Two diagonal corners of a drone each stand on this clear foot. A lamp inside, blue in front and red at the rear, shows the pilot which way the aircraft points. Datum: the motor's axis at the ground; angles anticlockwise from x; mm.

- Pod above: flat at z 30.5. Its edge, as angle: radius, -48: 16.6; 5: 15.5; 56: 15.5; 92: 19; 111: 26.6; 131: 32; 137: 21.8; 164: 15.7; 214: 15.2; 270: 15.4. The tail toward 122° ends square to the arm (-38.5°), 31.05 from the axis along the arm.
- Pod's holes for 1.7 x 6 tapping screws with 3.2 heads: radius 12.9 at -48°, 19.5 at 122°.
- Pod's recess over the stub of this foot's gate: radius 25 at 122°, 3 across, 0.55 deep.
- Lamp board, 20.4 x 9 x 0.8: underside at z 24.6, long way at 42°, 1.7 x 4.5 tapping screws 7.7 either side of the axis; lamps face down.
- Rubber pad on the axis: 1.9 high, with a 4 neck 1.3 long and a 5.2 barb up to z 10.5.
- Landing load 22 N. 100,000 a year.

It has to be lit from inside and landed on, so I choose colourless polycarbonate, moulded in a polished tool. It passes both blue and red. Amber would absorb nearly all blue light, so the front lamp would hardly show and the pilot could misread which way the aircraft points.

The form is a hollow cone, open at the top so that the core draws straight out. It shrinks from about 23 by 30 mm under the pod to 9 mm at the tip, and its rim flares out to follow the pod's edge and tail. The wall is 1.3 mm, but beyond the screw at 122° the tail is solid and up to 4 mm thick. The gate must sit on top of it, under the pod's recess, so that the thick part can be packed while it sets. At the tip the wall is a ring of about 30 mm², so 22 N makes less than 1 MPa.

The floor at the tip is also 1.3 mm thick, with a 4 mm hole, just what the pad's neck needs. Both pod screws sit in pockets open from below, 3.5 mm across under a 1.8 mm flange. That leaves 4.2 mm of each screw in the pod, and a foot can be changed from outside with a screwdriver. The outer lip of the pocket at -48° is 1.4 mm thick at the head's seat and thins downward. I end it at z 26.5, where it is still 0.7 mm thick and covers the head. If it ran on, it would thin to a feather edge at z 24.8, which may not fill and can chip.

Two bosses carry the lamp board from below, near its ends. Four ribs, 0.9 mm thick at the top and 1.2 mm at the floor, run up inside the cone and show through it.

The model, in CadQuery:

```python
"""Foot shade A, in colourless polycarbonate."""

import math
import cadquery as cq

MOTOR_AT = 110                  # each motor axis, from both centre planes
DRAFT = 1                       # degrees on bosses and ribs
POD_RIDGE, POD_NECK = -48, 122  # the ways from the motor axis to the ridge on the pod's outer side, and to the arm's neck
POD_FLOOR = 30.5
ARM_AT, ARM_WAY = (61.7, -59.8), -38.5          # a point of the arm's middle line, and its direction
TAIL_AT = 38                    # the foot's tail ends this far along the arm from ARM_AT
PLAY = 0.15                     # between mouldings
SHORT_L = 4.5
PILOT_D, CLEAR_D, HEAD_ROOM = 1.35, 2.0, 3.6
BOSS_D = 3.6
CUP_D = 5.6
FOOT_SCREWS = [(12.9, POD_RIDGE), (19.5, POD_NECK)]
FOOT_RIM = [(-48, 16.6, -48), (-35, 16.2, -35), (-18, 15.7, -18), (5, 15.5, 5), (30, 15.4, 30), (56, 15.5, 55), (77, 16.4, 74), (92, 19, 88), (103, 22.4, 99), (111, 26.6, 108),
            (116.3, 31.6, 115), (120, 36, 121), (125.5, 36, 127), (131, 32, 133), (133, 26.9, 140), (137, 21.8, 148), (148, 18, 158), (164, 15.7, 171), (186, 15.1, 190),
            (214, 15.2, 214), (243, 15.2, 243), (270, 15.4, 270), (290, 15.9, 290), (302, 16.3, 302)]
FOOT = [(30.5, 11.3, 15.2, 45), (29.2, 11.1, 15, 36), (27.5, 10.9, 14.7, 16), (25.5, 10.6, 14.2, 8.6), (23.5, 10.2, 13.7, 4.8), (22, 9.9, 13.3, 1.7), (20, 9.5, 12.7, 0.25),
        (16, 8.4, 11, 0), (11, 7, 8.9, 0), (6, 5.6, 6.5, 0), (1.9, 4.4, 4.5, 0)]
FOOT_WALL, FOOT_FLANGE, FOOT_ROOM = 1.3, 1.8, 11.4
FOOT_LIP = 26.5                 # the outer lip of the screw pocket at the ridge ends here, still 0.7 thick
FOOT_RIBS, FOOT_RIB = (25, 155, 205, 335), (0.9, 18, 1.4)      # seen through the cone: angles from the ridge; thickness, top and height off the wall
PAD_H = 1.9
PAD_NECK = 4
PAD_BARB = 5.2
LED_Z = 24.6
LED_SCREWS = 7.7


def sin(a):
    return math.sin(math.radians(a))


def cos(a):
    return math.cos(math.radians(a))


def tan(a):
    return math.tan(math.radians(a))


def polar(r, a, z=0.0):
    return cq.Vector(r * cos(a), r * sin(a), z)


def between(rows, s):
    """The row at s, counted in rows, on a smooth curve through all of them."""
    k = max(min(int(s), len(rows) - 2), 0)
    t, b, c = s - k, rows[k], rows[k + 1]
    a = rows[k - 1] if k else [2 * p - q for p, q in zip(b, c)]
    d = rows[k + 2] if k + 2 < len(rows) else [2 * q - p for p, q in zip(b, c)]
    return [q + t * ((r - p) + t * ((2 * p - 5 * q + 4 * r - u) + t * (3 * (q - r) + u - p))) / 2 for p, q, r, u in zip(a, b, c, d)]


def faired(rows, steps):
    """The rows with steps - 1 more between each two."""
    return [between(rows, k / steps) for k in range((len(rows) - 1) * steps + 1)]


def row_at(rows, first):
    """The row whose first value is the one given; the end rows hold beyond the ends."""
    fine = faired(rows, 20)
    k = min(max(sum(r[0] <= first for r in fine), 1), len(fine) - 1)
    t = min(max((first - fine[k - 1][0]) / (fine[k][0] - fine[k - 1][0]), 0), 1)
    return [p + (q - p) * t for p, q in zip(fine[k - 1], fine[k])]


def section(points):
    """A closed outline through the points: one smooth curve."""
    return cq.Wire.assembleEdges([cq.Edge.makeSpline(points, periodic=True, parameters=list(range(len(points) + 1)))])


def sewn(runs):
    """One solid from several lofts, each of which starts on the last section of the one before; only its two ends are flat."""
    lofts = [cq.Solid.makeLoft([section(row) for row in run]) for run in runs]
    sides = [face for loft in lofts for face in loft.Faces() if face.geomType() != "PLANE"]
    ends = [cq.Face.makeFromWires(section(row)) for row in (runs[0][0], runs[-1][-1])]
    return cq.Workplane(obj=cq.Solid.makeSolid(cq.Shell.makeShell(sides + ends)).fix())


def post(x, y, z0, z1, d, draft=DRAFT):
    """A round boss or pin with draft: d across at z0, wider toward z1."""
    height = abs(z1 - z0)
    at, way = cq.Vector(x, y, z0), cq.Vector(0, 0, 1 if z1 > z0 else -1)
    if draft:
        return cq.Workplane(obj=cq.Solid.makeCone(d / 2, d / 2 + height * tan(draft), height, at, way))
    return cq.Workplane(obj=cq.Solid.makeCylinder(d / 2, height, at, way))


def rib(x, y, z0, z1, length, width, turn=0.0, draft=DRAFT):
    """A rib, pad or slot with draft: length by width at z0, larger toward z1."""
    more = 2 * abs(z1 - z0) * tan(draft)
    return (
        cq.Workplane(cq.Plane((x, y, z0), polar(1, turn), (0, 0, 1)))
        .rect(length, width)
        .workplane(offset=z1 - z0)
        .rect(length + more, width + more)
        .loft(ruled=True)
    )


def at_pod(r, a, z=0.0):
    """A point of the front left pod, by radius and angle about the motor axis."""
    return cq.Vector(MOTOR_AT, -MOTOR_AT, 0) + polar(r, a, z)


def on_arm(s, t=0.0, z=0.0):
    """A point of the front left arm, measured like ARM_AT from the aircraft's middle: s along the arm from ARM_AT, t across it to the left."""
    return cq.Vector(*ARM_AT, z) + polar(s, ARM_WAY) + polar(t, ARM_WAY + 90)


def screw_boss(x, y, tip, root, d, depth):
    """A boss with its pilot hole, from its tip to somewhere past the wall that it stands on."""
    way = 1 if root > tip else -1
    return post(x, y, tip, root, d).cut(post(x, y, tip + way * depth, tip - way, PILOT_D, 0))


def cone_radius(along, across, a):
    """Of a section of the cone, at an angle from the ridge."""
    return (abs(cos(a) / along) ** 2.2 + abs(sin(a) / across) ** 2.2) ** (-1 / 2.2)


def foot_body(wall=0.0):
    grid = []
    rows = faired(FOOT, 2)
    for z, along, across, flare in rows:
        if wall:
            flare = min(row_at(FOOT[::-1], z - wall * 1.1)[3], FOOT_ROOM)
        ring = []
        for a, r, meets in FOOT_RIM:
            cone = lambda along, across: polar(cone_radius(along, across, meets - POD_RIDGE), meets)
            out = polar(r, a) - cone(*FOOT[0][1:3])
            most = out.Length * (1 - 0.03 * (POD_FLOOR - z))
            ring.append(cone(along, across) + out.normalized() * (most ** -4 + max(flare, 1e-3) ** -4) ** -0.25 + cq.Vector(0, 0, z))
        grid.append(ring)
    if wall:
        grid = [[p - (row[(j + 1) % len(row)] - row[j - 1]).cross(cq.Vector(0, 0, 1)).normalized() * (wall * 1.06) for j, p in enumerate(row)] for row in grid]
        grid = [[p + cq.Vector(0, 0, 0.6) for p in grid[0]], *grid[1:]]
    neck = next(k for k, row in enumerate(rows) if row[3] < 0.3)      # where the flare runs into the cone
    return sewn([grid[:neck + 1], grid[neck:]])


def foot_across(off):
    """A point off the motor axis, square to the ridge."""
    return polar(off, POD_RIDGE + 90)


def foot_outside():
    end = on_arm(TAIL_AT + PLAY) - at_pod(0, 0)
    tail = cq.Plane((end.x, end.y, POD_FLOOR), polar(1, ARM_WAY + 90), polar(1, ARM_WAY, tan(2)))
    return foot_body().intersect(cq.Workplane(tail).box(120, 120, 100, centered=(True, True, False)))


def foot_windows():
    cuts = [post(0, 0, PAD_H + FOOT_WALL, PAD_H - 1, PAD_NECK, 0)]
    for p in (polar(*s) for s in FOOT_SCREWS):
        cuts.append(post(p.x, p.y, POD_FLOOR - FOOT_FLANGE, 18, HEAD_ROOM - 0.1, 0.6).union(post(p.x, p.y, POD_FLOOR, 26, CLEAR_D, 0)))
    p = polar(FOOT_SCREWS[0][0] + 2.5, POD_RIDGE)
    cuts.append(rib(p.x, p.y, FOOT_LIP, 20, 5, 3.2, POD_RIDGE))      # opens the pocket outward below its lip
    return cuts


def foot_rib(a):
    """A rib that follows the cone inside, from beside the pad's barb upward."""
    thick, top, high = FOOT_RIB
    wall = lambda z: cone_radius(*row_at(FOOT[::-1], z)[1:3], a) - FOOT_WALL
    line = [(PAD_BARB / 2 + 0.5, 2), (PAD_BARB / 2 + 0.6, 6), *((wall(z) - high, z) for z in (12, top - 2)), (wall(top) + 0.4, top + 1), (16, top + 1), (16, 2)]
    return (
        cq.Workplane("XZ")
        .polyline(line)
        .close()
        .extrude(2, both=True)
        .intersect(rib(9, 0, top + 1, 2, 18, thick, 0, 0.5))
        .rotate((0, 0, 0), (0, 0, 1), POD_RIDGE + a)
    )


def foot_room():
    room = foot_body(FOOT_WALL).intersect(
        cq.Workplane("XY", origin=(0, 0, PAD_H + FOOT_WALL)).box(120, 120, 50, centered=(True, True, False))
    )
    for p in (polar(*s) for s in FOOT_SCREWS):
        room = room.cut(post(p.x, p.y, POD_FLOOR + 1, 19, CUP_D, 0.6))
    for p in map(foot_across, (LED_SCREWS, -LED_SCREWS)):
        room = room.cut(screw_boss(p.x, p.y, LED_Z, 5, BOSS_D - 0.2, SHORT_L))
    for a in FOOT_RIBS:
        room = room.cut(foot_rib(a))
    return room


def make_foot_shade_a():
    shade = foot_outside().cut(foot_room())
    for window in foot_windows():
        shade = shade.cut(window)
    return shade


result = make_foot_shade_a()
```
